- Hatch over the battery in the front of a robot's round base. Staff open it by hand, without tools and without a visible handle.
- Datum: base centre, z over the floor, mm.
- The opening in the surrounding cover is 151.2 wide and 161.2 high, centred at z 205, with 5.6 corners.
- The outer surface must continue the base: radius 250 at z 50, 247.5 at z 262, 240.5 at z 316.
- From z 176 upward, the opening has a ledge 1.5 under the outer surface, reaching 8 inward from the hatch's edge. Below z 176 there is none.
- Behind it stands a flat steel plate, 120 wide, from z 165 to 251, its face 218.8 ahead of the centre.
- Under that plate the battery's grip, 80 wide, from z 156 to 161, reaches 234 ahead of the centre. Nothing else behind the hatch's foot comes as far forward.
- Indoors; knocks from shoes and trolleys.
- 2,000 a year.

There is a steel plate right behind the hatch, so magnets can hold it and no latch has to be moulded. Four 8 mm magnets sit in bosses at x ±50, at z 176 and z 242, and stand 0.3 mm proud so that they touch the plate.

The missing ledge under z 176 gives the opening action. A press on the foot tips the hatch about its lower magnets, the top swings out, and fingers can take it. The lower magnets therefore sit exactly where the ledge ends.

The skin lies 30 mm ahead of the magnets' faces, so the foot sinks as it goes in. With the 0.6 mm gap of the other sides it would land on the opening's lower edge after 1.2°, with the top only 2.3 mm out; from there the press would have to drag the magnets up the plate. So the hatch's lower edge stands 2 mm higher, at z 127. The gap there is 2.6 mm, and the foot, which sinks 1.9 mm on its way, passes behind the surrounding cover's 3 mm wall.

That leaves 0.7 mm to spare, and the magnets alone would let the hatch sit up to 2.6 mm low, where its foot lands again. So it also has two upright ribs on its back, 1.3 mm thick at the skin, at x ±50. They rest on the plate's top edge at z 251, and take 4 of the 5 mm that are free above that edge. They stand on the upper bosses, which stiffen them: a pair laid flat, 6 mm wide and as thin, would give 0.7 mm under a push of 1 N. When the foot is behind the wall, the ribs have moved 5.1 mm forward, so they lie level for 5.5 mm from the plate's face and carry the hatch until then. Beyond that their noses are bevelled by 2.7 mm, which lifts a hatch that is put on low. As the top swings further out, they slide off the plate.

I mould it in ABS to match the surface round it. The middle is 2.2 mm thick; a 9 mm border is thinned to 1.4 mm so that it lies over the ledge and stays flush. The gap is 0.6 mm at the top and the sides, and 2.6 mm at the foot. The bosses are 9.6 mm across and cored at the magnets' full width, with three small ribs inside for each magnet to rest on. That leaves walls of 1.3 mm at the foot, which is usual on a 2.2 mm skin to keep sink marks off the visible face; bosses of 11 mm with a 7 mm core would have 2.4 mm there. All four cores end on a slant that follows the skin, 2.2 mm under its outer face, as flat ends would leave it up to 4 mm thick.

CAD program (CadQuery, mm):

```python
"""Front cover. The battery's hatch. Its thin rim lies over the ledge of the surrounding cover, here called the drum, and four magnets hold it on the steel plate, here called the clamp. A press on its foot tips its top out."""

import math
import cadquery as cq

DRAFT, PIN_DRAFT = 0.75, 0.55
DRUM_R, SKIRT_Z = 250, 50
CREASE_R, CREASE_Z = 247.5, 262
SHOULDER_R, DRUM_TOP, DRUM_EDGE_R = 240.5, 316, 7
COVER_W, COVER_H, COVER_Z, COVER_R, COVER_T, COVER_LAP = 150, 158, 206, 5, 1.4, 8  # the gap under it is 2 wider than the others, as its foot sinks while it tips
COVER_WALL, COVER_TIP_Z = 2.2, 176  # the cover tips about its lower magnets
COVER_MAGNETS = [(x, z) for x in (-50, 50) for z in (COVER_TIP_Z, 242)]
BATTERY_Y = -214
PAD_T = 4
PAD_SQUEEZE = 1.2
CLAMP_Y = BATTERY_Y - PAD_T + PAD_SQUEEZE
SHEET = 2
CLAMP_TOP = 251
REST_T, REST_H, REST_REACH, REST_BEVEL = 0.75, 3.8, 5.5, 2.7  # ribs that rest on the clamp's top edge; thickness and height at their noses
FRONT = (0, -1, 0)


def slope(degrees):
    return math.tan(math.radians(degrees))


def cone(tip, r, draft, length=30):
    """A drafted pin from its tip towards the front."""
    return cq.Workplane(obj=cq.Solid.makeCone(r, r + length * slope(draft), length, cq.Vector(*tip), cq.Vector(*FRONT)))


def drum_body(inset=0):
    """The solid under the drum's outer face, or so far inside it."""
    return (
        cq.Workplane("XZ")
        .polyline([(0, SKIRT_Z), (DRUM_R - inset, SKIRT_Z), (CREASE_R - inset, CREASE_Z), (SHOULDER_R - inset, DRUM_TOP - inset), (0, DRUM_TOP - inset)])
        .close()
        .revolve(360, (0, 0, 0), (0, 1, 0))
        .faces(">Z")
        .edges()
        .fillet(DRUM_EDGE_R - inset)
    )


def cover_block(grow):
    """The outline of the front cover, drawn through the drum's wall."""
    return (
        cq.Workplane("XZ", origin=(0, -DRUM_R + 40, COVER_Z))
        .rect(COVER_W + 2 * grow, COVER_H + 2 * grow)
        .extrude(100)
        .edges("|Y")
        .fillet(max(COVER_R + grow, 2))
    )


def rest(x):
    """An upright rib on an upper boss. It lies on the clamp's top edge, and its bevelled nose climbs that edge when the hatch is put on low."""
    face, foot, top = CLAMP_Y - SHEET, COVER_MAGNETS[1][1], CLAMP_TOP + REST_H
    nose, half = face + REST_REACH + REST_BEVEL, REST_T / 2
    grow = (nose + DRUM_R) * slope(PIN_DRAFT)
    side = (
        cq.Workplane("YZ", origin=(x, 0, 0))
        .polyline([(-DRUM_R, foot), (face - 0.5, foot), (face - 0.5, CLAMP_TOP), (face + REST_REACH, CLAMP_TOP), (nose, CLAMP_TOP + REST_BEVEL), (nose, top), (-DRUM_R, top + grow)])
        .close()
        .extrude(5, both=True)
    )
    plan = (
        cq.Workplane("XY")
        .polyline([(x - half - grow, -DRUM_R), (x + half + grow, -DRUM_R), (x + half, nose), (x - half, nose)])
        .close()
        .extrude(DRUM_TOP)
    )
    return side.intersect(plan).intersect(drum_body(COVER_WALL / 2))


rim = drum_body(COVER_T).cut(cover_block(-COVER_LAP - 1))
tips = [(x, CLAMP_Y - SHEET - 0.3, z) for x, z in COVER_MAGNETS]
inside = drum_body(COVER_WALL)

cover = drum_body().cut(inside).cut(rim).intersect(cover_block(0))
for tip in tips:
    cover = cover.union(cone(tip, 9.6 / 2, DRAFT))
for x in (-50, 50):
    cover = cover.union(rest(x))

# the cores end at the skin's inner face, and leave three small ribs in each boss for its magnet to rest on
for x, y, z in tips:
    core = cone((x, y, z), 4, -PIN_DRAFT)
    for angle in (0, 120, 240):
        a = math.radians(angle)
        core = core.cut(cone((x + 3.8 * math.cos(a), y, z + 3.8 * math.sin(a)), 0.5, PIN_DRAFT))
    bore = cq.Workplane("XZ", origin=(x, y, z)).circle(8.05 / 2).extrude(2.7)
    cover = cover.cut(core.intersect(inside)).cut(bore)

result = cover.intersect(drum_body())
```
